Five push buttons and a status lamp sit on a mower's console, out in the rain. This piece lets fingers and light through and keeps water off the board.

Origin: the middle of the key group, on the board's upper face. The console's underside is at z 1.5 and its top at z 4.5, with six 12.4 mm holes at x -20, 0 and 20, y -8.5 and 8.5. The lamp is at 0, 8.5; the other five places hold switches 1.5 mm high that click after 0.25 mm. Screw bosses leave a field of 69 x 41 mm. Eight screws draw the board up to the console, and nothing else holds your piece.

Keys must be felt with a wet thumb and must not press a switch by themselves. 30,000 a year.

One silicone mat does all of it: silicone stays soft in frost and sun, and a single piece has no gaps between keys. It is moulded from liquid silicone.

The mat is 64 x 38 mm and 1.3 mm thick, so it lies 0.2 mm short of the console. A bead near its edge rises to 1.95 mm and is squeezed by 0.45, which puts the closing force on the seal line instead of the whole mat.

Each key is 12 mm across and stands 2 mm above the console. It hangs in a web 0.5 mm thick. Its flat underside rests 0.4 mm over the switch, so tolerances don't press it, and it clicks after 0.4 + 0.25 = 0.65 mm. The web itself is 0.8 mm above the board, enough for that stroke.

The lamp's key is hollow, with a 1.2 mm skin left on top for the light to pass.

The air under a key needs somewhere to go. A press to the click takes up nearly half of one pocket's room, so in a pocket closed on its own the key is stiff, or air slips out under the mat and suction then holds the key down on its switch. The underside therefore has three grooves 2 mm wide and 0.3 mm deep: along y -8.5 and y 8.5, each from x -20 to 20, and along x 0 between those two. They join the five pockets and the lamp's hollow, and stay clear of the bead. Joined, these hold about seven times the air of one pocket, so the same press takes up only about 7% of it.

The part in FreeCAD (millimetres):

```python
"""Keypad. A silicone mat whose bead seals the console; five keys and a window for the lamp rise through it. Each key hangs in a thin web, and its flat underside clicks the switch after 0.65 of its 0.8 stroke."""

import math
import FreeCAD as App
import Part
from FreeCAD import Vector

BUTTONS = [(-20, -8.5), (0, -8.5), (20, -8.5), (-20, 8.5), (20, 8.5)]
LAMP_AT = (0, 8.5)
SWITCH_H, SWITCH_AIR, KEY_WEB = 1.5, 0.4, 0.5  # ALPS SKQG, 0.25 of travel


def slope(angle):
    return math.tan(math.radians(angle))


def oblong(w, h, r=0, x=0, y=0, z=0, grow=0):
    """A closed wire round a rectangle, moved outward by grow; r rounds its corners."""
    r = r + grow if r else 0
    a, b = w / 2 + grow - r, h / 2 + grow - r
    corners = [Vector(x + i * a, y + j * b, z) for i, j in ((1, -1), (1, 1), (-1, 1), (-1, -1))]
    if not r:
        return Part.makePolygon(corners + corners[:1])
    sides = [Vector(1, 0, 0), Vector(0, 1, 0), Vector(-1, 0, 0), Vector(0, -1, 0)]
    edges = []
    for k, centre in enumerate(corners):
        before, after = sides[k - 1], sides[k]
        middle = (before + after) * math.sqrt(0.5)
        end = centre + after * r
        edges.append(Part.Arc(centre + before * r, centre + middle * r, end).toShape())
        edges.append(Part.LineSegment(end, corners[(k + 1) % 4] + after * r).toShape())
    return Part.Wire(edges)


def prism(size, z0, z1, draft=1, grow=0):
    """An oblong drawn from its root at z0 to z1; it narrows by the draft."""
    root = oblong(*size, z=z0, grow=grow)
    if not draft:
        return Part.Face(root).extrude(Vector(0, 0, z1 - z0))
    return Part.makeLoft([root, oblong(*size, z=z1, grow=grow - (z1 - z0) * slope(draft))], True, True)


def ring(size, inner, outer, z0, z1, draft=1):
    """A wall along an oblong, between two distances from it."""
    return prism(size, z0, z1, draft, outer).cut(prism(size, z0, z1, -draft, inner))


base, tip = 1.3, SWITCH_H + SWITCH_AIR
web = base - KEY_WEB
pocket = Part.makeCone(7.8, 7.7, web).fuse(Part.makeCone(4.9, 4.8, tip - web, Vector(0, 0, web)))

key = Part.makeCone(6, 5.8, 6.5)
key = key.makeFillet(1.2, [e for e in key.Edges if e.BoundBox.ZMin > 6.4])

mat = prism((64, 38, 5), 0, base, 0)
keys = [key.translated(Vector(x, y, 0)) for x, y in [*BUTTONS, LAMP_AT]]
mat = mat.fuse([ring((64, 38, 5), -2.2, -0.4, base, 1.95, 20), *keys]).removeSplitter()

lamp = Part.makeCone(9.7 / 2, 9.7 / 2 - 5.3 * slope(2), 5.3, Vector(*LAMP_AT, 0))
mat = mat.cut([*(pocket.translated(Vector(x, y, 0)) for x, y in BUTTONS), lamp])

# Grooves in the underside, by which the air under a pressed key passes to the other pockets and the lamp's hollow
for groove in [(40, 2, 0, 0, -8.5), (40, 2, 0, 0, 8.5), (2, 17)]:
    mat = mat.cut(prism(groove, 0, 0.3))

result = mat
Part.show(result)
```
